On each side of a delivery robot a swinging arm carries a driven wheel and a caster. This part holds the arm's pivot and ties the bottom plate to the deck above.

Datum: the bottom plate's top face.

- The deck's underside is 152 mm up. Plate and deck each have two 6.6 mm holes, 26 mm apart fore and aft, 15 mm behind the face that meets the arm.
- The pivot is an ISO 7379 shoulder screw, 12 × 45 mm with 16 mm of M10 thread. It lies level, 15 mm up, midway between the holes.
- The arm's boss with its bush flanges is 32 mm wide and needs 0.5 mm of end play between this part and the screw's head.
- A battery bracket's foot lies 31.7 mm behind the face that meets the arm.
- The pivot carries 154 N standing. Allow three times that on sills, at the middle of the boss.
- 3,000 a year.

The pivot screw is held at one end only, so the post has to take its bending. Three times 154 N at 16.25 mm from the face gives 7.5 N m, or 44 MPa in the 12 mm shoulder. The M10 thread should not see that, so the shoulder enters a bored seat.

The seat also sets the end play. A 45 mm shoulder less 32.5 mm for boss and play leaves 12.5 mm of seat depth. Behind it, 17.5 mm of thread takes the screw's 16 mm. Together that makes the post 30 mm thick, which clears the battery bracket.

It is 40 mm long fore and aft, so the two M6 holes in each end stand 26 mm apart with the pivot between them, 4.4 mm of metal away at the seat's inner edge. I saw it from aluminium flat bar and mill the ends and the seat in one set-up, which keeps the pivot's height true to the foot. The end holes are tapped in a jig.

The part in CadQuery (millimetres):

```python
"""Pivot post. The pivot screw's shoulder sits in a bored seat, so its thread takes no bending."""

import math
import cadquery as cq

SIDES = (-1, 1)
PLATE_T = 4
WALL = 3
BASE_Z = 25
PLATE_Z = BASE_Z + WALL
PLATE_TOP = PLATE_Z + PLATE_T
POST_TAP = 15
POST_DRILL = 18
LEAD_IN = 0.5
CASTER_X = 135
PIVOT_Z = 47
AXLE_BLOCK_W = 30
PIVOT_D, PIVOT_L, PIVOT_THREAD, PIVOT_PLAY = 12, 45, (10, 16), 0.25  # ISO 7379 shoulder screw
BUSH_FLANGE = (20, 1)
PIVOT_X = [CASTER_X + side * (AXLE_BLOCK_W / 2 + BUSH_FLANGE[1] + PIVOT_PLAY) for side in SIDES]  # the post's face and the screw's head
PIVOT_POST, PIVOT_SEAT, PIVOT_POST_BOLTS = (30, 40), PIVOT_L - PIVOT_X[1] + PIVOT_X[0], 26
DECK_Z = 184
PILLAR_H = DECK_Z - PLATE_TOP


def rise(run, degrees):
    return run * math.tan(math.radians(degrees))


def tapped(d, pitch, thread, depth):
    """A blind tapped hole with its drill point."""
    core = (d - pitch) / 2
    return (
        cq.Workplane("XZ")
        .polyline([(0, 0), (d / 2, 0), (d / 2, thread), (core, thread), (core, depth), (0, depth + rise(core, 31))])
        .close()
        .revolve(360, (0, 0), (0, 1))
    )


face = cq.Workplane("YZ", origin=(PIVOT_POST[0] / 2, 0, PIVOT_Z - PLATE_TOP))
post = (
    cq.Workplane("XY")
    .rect(*PIVOT_POST)
    .extrude(PILLAR_H)
    .copyWorkplane(face)
    .pushPoints([(0, 0)])
    .cboreHole(PIVOT_THREAD[0], PIVOT_D, PIVOT_SEAT)
    .faces(">X")
    .edges("%CIRCLE")
    .chamfer(LEAD_IN)
)

bottom_hole = tapped(6, 1, POST_TAP, POST_DRILL)
top_hole = bottom_hole.mirror("XY").translate((0, 0, PILLAR_H))
for side in SIDES:
    post = post.cut(bottom_hole.translate((0, side * PIVOT_POST_BOLTS / 2, 0)))
    post = post.cut(top_hole.translate((0, side * PIVOT_POST_BOLTS / 2, 0)))

result = post
```
